This floor joins a bench instrument's tower to its legs; 300 are needed a year. Dimensions are in mm, x from the middle, y from the tower's slotted wall, heights from the floor's underside. Two ribs 30 wide lie on it at x ±211, with M6 leg screws at y -163 and 153 and M4 screws at y 40. Heads of M4 screws pass up into the ribs at y -142, -30, 14 and 130. M4 screws hold a partition (y 93; x -184, -130, 0, 70, 184), a rail wall (y 39; x -140, 0, 140) and a board carrier (y 63; x -145, -25). Two boxes hang beneath on M3 screws at x ±172, y -121.5, -31.5, 21.5 and 111.5. A drip tray takes M3 screws at x -108 and 148, y 119.5 and 142.5. A side cover rests at height 22, with M3 screws at x 0 and ±150, y 160. An M4 stud at x -130, y -100 earths the floor and needs bare metal round it. Air must rise near y 119 and 141. A leaning hand pulls the partition up with 356 N and presses the rail wall down with 426 N.

One laser-cut sheet can locate all these neighbours, so I take 2 mm steel, folded and powder coated. The outer edge turns up at y 152 and out again to 166. This gives the side cover its ledge at height 22 and stiffens the edge nearest the partition, which is the wall that gets pulled up.

That fold can't run under the ribs. It stops at x ±193, and flat ears from 196 to 226 carry on beneath them, so the leg screws clamp rib and plate together. The M4 screws at y 40 tie the plate to the ribs close to the rail wall, where the load comes down.

Clinch nuts take the rib and box screws, whose far side is hard to reach. The drip tray's four M3 threads are cut in the sheet itself. Holes of 9 mm let the M4 heads pass into the ribs, and a 4 mm hole takes the earth stud, with the powder masked round it. Nine slots of 28 x 5 mm let the air through.

The part in build123d (millimetres):

```python
"""Base plate. Its underside, the brief's height 0, lies at z = 135."""

import math
from build123d import *

CLEAR = {2: 2.4, 3: 3.4, 4: 4.5, 5: 5.5, 6: 6.6, 8: 9}
CLINCH = {3: 4.2, 4: 5.4}  # holes of self-clinching nuts and standoffs
PLATE = 2
UP = (0, 0, 1)
DOWN = (0, 0, -1)
FRONT = (1, 0, 0)
RIGHT = (0, 1, 0)
BOTH = (-1, 1)
BASE_Z, BASE_HALF, BASE_LEFT, BASE_STEP = 135, 226, -175, 152
RIB_X = 211
RIB_W = 30
RIB_H = 20
RIB_TO = 166
RIB_Z = BASE_Z + PLATE
BETWEEN_RIBS = 193
LEG_Y = (-163, 153)
LEGS = [(s * RIB_X, y) for s in BOTH for y in LEG_Y]
AIR_SLOT, AIR_SLOT_X, AIR_SLOT_Y = (28, 5), (-172, -138, 174), 141  # the room's air enters the wet bay here
SWEEP_X, SWEEP_Y = [-75 + 38 * k for k in range(6)], 119  # and the pump box's air here, under the drip tray
RIB_SCREW_Y = 40  # the base plate hangs on the ribs under the rail wall
TOWER_Z = RIB_Z + RIB_H
SHELL_SCREW_Y = (14, 130)
COVER_SCREW_X = (-150, 0, 150)
COVER_SCREW_Y = 159
WALL_SCREW_X, WALL_SCREW_Y = (-184, -130, 0, 70, 184), 93
CARRIER_SCREWS = [(-145, 63), (-25, 63)]
DRIP_X = (-100, 140)
DRIP_Y = (115, 147)
DRIP_SCREW = (8, 11.5)
RAIL_WALL_SCREWS = [(x, 39) for x in (-140, 0, 140)]
PILLAR_Y = (-30, -142, -205, -355)
PUMP_BOX_Y, SUPPLY_BOX_Y = 66.5, -76.5
LID_SCREWS = [(x, y) for x in (-172, 172) for y in (-45, 45)]
BOND_AT = (-130, -100)
LOW = (Align.CENTER, Align.CENTER, Align.MIN)
ACROSS = {"X": lambda u, v, w: Vector(w, u, v), "Y": lambda u, v, w: Vector(u, w, v), "Z": lambda u, v, w: Vector(u, v, w)}


def aim(point, way, x=None):
    """A place at the point with its z along the way."""
    return Location(Plane(origin=point, x_dir=x or (RIGHT if abs(way[0]) > 0.9 else FRONT), z_dir=way))


def block(xs, ys, zs, mode=Mode.ADD):
    with Locations((min(xs), min(ys), min(zs))):
        Box(abs(xs[1] - xs[0]), abs(ys[1] - ys[0]), abs(zs[1] - zs[0]), align=(Align.MIN,) * 3, mode=mode)


def boss(points, way, d, length, mode=Mode.ADD):
    with Locations(*[aim(p, way) for p in points]):
        Cylinder(d / 2, length, align=LOW, mode=mode)


def drill(points, way, d, depth):
    boss(points, way, d, depth, Mode.SUBTRACT)


def slot(places, length, width, depth, mode=Mode.SUBTRACT):
    """Round-ended slots along each place's x, cut along its z."""
    for place in places:
        with BuildSketch(Plane(place)) as outline:
            SlotOverall(length, width)
        extrude(outline.sketch, amount=depth, mode=mode)


def fold(axis, points, lo, hi, t, radius=None):
    """Sheet bent along a line of points, from lo to hi on the axis. The metal lies left of the line; the inside radius is t if none is given."""
    points, sides, radius = [Vector(p) for p in points], [], radius or t
    ways = [(b - a).normalized() for a, b in zip(points, points[1:])]
    left = [Vector(-w.Y, w.X) for w in ways]
    place = lambda p: ACROSS[axis](p.X, p.Y, lo)
    for side in (0, t):
        start, edges = points[0] + left[0] * side, []
        last = start
        for k, corner in enumerate(points[1:-1]):
            turn = math.atan2(ways[k].cross(ways[k + 1]).Z, ways[k].dot(ways[k + 1]))
            reach = radius + t if turn > 0 else -radius
            centre = corner - ways[k] * abs(reach * math.tan(turn / 2)) + left[k] * reach
            a, middle, b = (centre + n.normalized() * (side - reach) for n in (left[k], left[k] + left[k + 1], left[k + 1]))
            edges += [Edge.make_line(place(last), place(a)), Edge.make_three_point_arc(place(a), place(middle), place(b))]
            last = b
        end = points[-1] + left[-1] * side
        sides.append((place(start), place(end), [*edges, Edge.make_line(place(last), place(end))]))
    (a0, a1, one), (b0, b1, other) = sides
    extrude(Face(Wire([*one, Edge.make_line(a1, b1), *other, Edge.make_line(a0, b0)])), amount=hi - lo, dir=ACROSS[axis](0, 0, 1))


def at_z(points, z):
    return [(x, y, z) for x, y in points]


LID_PLACES = [(x, middle + y) for middle in (PUMP_BOX_Y, SUPPLY_BOX_Y) for x, y in LID_SCREWS]
PILLARS = [(s * RIB_X, y) for y in PILLAR_Y for s in BOTH]
SHELL_SCREWS = [(s * RIB_X, y) for s in BOTH for y in SHELL_SCREW_Y]
DRIP_MIDDLE = sum(DRIP_Y) / 2
DRIP_SCREWS = [(x + s * DRIP_SCREW[0], DRIP_MIDDLE + v * DRIP_SCREW[1]) for x, s in zip(DRIP_X, BOTH) for v in BOTH]
RIB_SCREWS = [(s * RIB_X, RIB_SCREW_Y) for s in BOTH]

with BuildPart() as plate:
    fold("X", [(BASE_LEFT, BASE_Z), (BASE_STEP, BASE_Z), (BASE_STEP, TOWER_Z - PLATE), (RIB_TO, TOWER_Z - PLATE)], -BETWEEN_RIBS, BETWEEN_RIBS, PLATE)
    block((-BASE_HALF, BASE_HALF), (BASE_LEFT, BASE_STEP - 7), (BASE_Z, RIB_Z))
    for s in BOTH:  # ears under the ribs
        block((s * (RIB_X - RIB_W / 2), s * BASE_HALF), (0, RIB_TO), (BASE_Z, RIB_Z))
    drill(at_z(LEGS, BASE_Z), UP, CLEAR[6], PLATE)
    drill(at_z([(x, WALL_SCREW_Y) for x in WALL_SCREW_X] + CARRIER_SCREWS + RAIL_WALL_SCREWS, BASE_Z), UP, CLEAR[4], PLATE)
    drill(at_z(RIB_SCREWS, BASE_Z), UP, CLINCH[4], PLATE)
    drill(at_z(PILLARS[:4] + SHELL_SCREWS, BASE_Z), UP, 9, PLATE)  # for the heads of the bed and shell screws
    drill(at_z(LID_PLACES, BASE_Z), UP, CLINCH[3], PLATE)
    drill(at_z([BOND_AT], BASE_Z), UP, 4, PLATE)
    drill(at_z(DRIP_SCREWS, BASE_Z), UP, 3, PLATE)
    slot([Pos(x, AIR_SLOT_Y, BASE_Z) for x in AIR_SLOT_X] + [Pos(x, SWEEP_Y, BASE_Z) for x in SWEEP_X], *AIR_SLOT, PLATE)
    drill([(x, COVER_SCREW_Y + 1, TOWER_Z) for x in COVER_SCREW_X], DOWN, CLEAR[3], PLATE)

result = plate.part
```
